In a mechanical singing bird, a lever follows a cam and sets the whistle's pitch. A small coil spring keeps it on the cam. We need the fixed abutment for the spring's other end.

Datum: the upper face of a 2 mm brass plate and the axis of a 2.0 mm hole through it.

- The spring lies level, its axis 9.3 mm above the plate, and is 2.0 mm outside.
- The lever's seat is 7.4 mm from the hole's axis. The spring must be 7.0 mm long there.
- The seat moves about 0.9 mm either way, several times a second. The spring's end must not creep out or drop.
- The force reaches 1 N.
- A moving boss passes 2.2 mm from the hole's axis, and another plate lies 20 mm up.

One per box, 12 a year.

A force of 1 N at 9.3 mm asks little strength, so the real task is to hold a loose spring end in place. I turn a plain brass post and drill a blind pocket into its side.

The pocket is 2.1 mm in diameter for the 2.0 mm spring. Its floor lies 0.4 mm from the post's axis toward the lever, and 7.4 - 0.4 gives the 7.0 mm fitted length. The spring enters about 1.2 mm, enough to keep it through the lever's swing.

At 3.2 mm the post leaves 0.5 mm of wall on each side of the pocket's floor, thinning to an edge at the mouth where the post curves away; the spring presses along the pocket, so this is enough. The post clears the passing boss by 0.6 mm. It ends 2 mm above the spring's axis, so the pocket is closed on top.

A 1.95 mm spigot, as long as the plate is thick, is soldered into the hole. The post is turned until the pocket faces the lever before the solder sets.

The model, in CadQuery:

```python
"""Tall spring post."""

import cadquery as cq

SEAM = 0.05
SEAT = 2
SPRING_POST = 3.2
SPRING_POCKET = 2.1
SPRING_SEAT = 0.4
PLATE = 2
FLOOR = 6.5
CAM_THICK = 1
STACK_Z = 8.3
PITCH_LEVEL = STACK_Z + 7.5 * CAM_THICK

edge_break = 0.15
height = PITCH_LEVEL - FLOOR

spigot = (
    cq.Workplane("XY")
    .circle((SEAT - SEAM) / 2)
    .extrude(-PLATE)
    .faces("<Z")
    .edges()
    .chamfer(edge_break)
)

pocket = (
    cq.Workplane("YZ", origin=(SPRING_SEAT, 0, height))
    .circle(SPRING_POCKET / 2)
    .extrude(2)
)

post = (
    cq.Workplane("XY")
    .circle(SPRING_POST / 2)
    .extrude(height + 2)
    .faces(">Z")
    .edges()
    .chamfer(edge_break)
    .union(spigot)
    .cut(pocket)
)

result = post
```
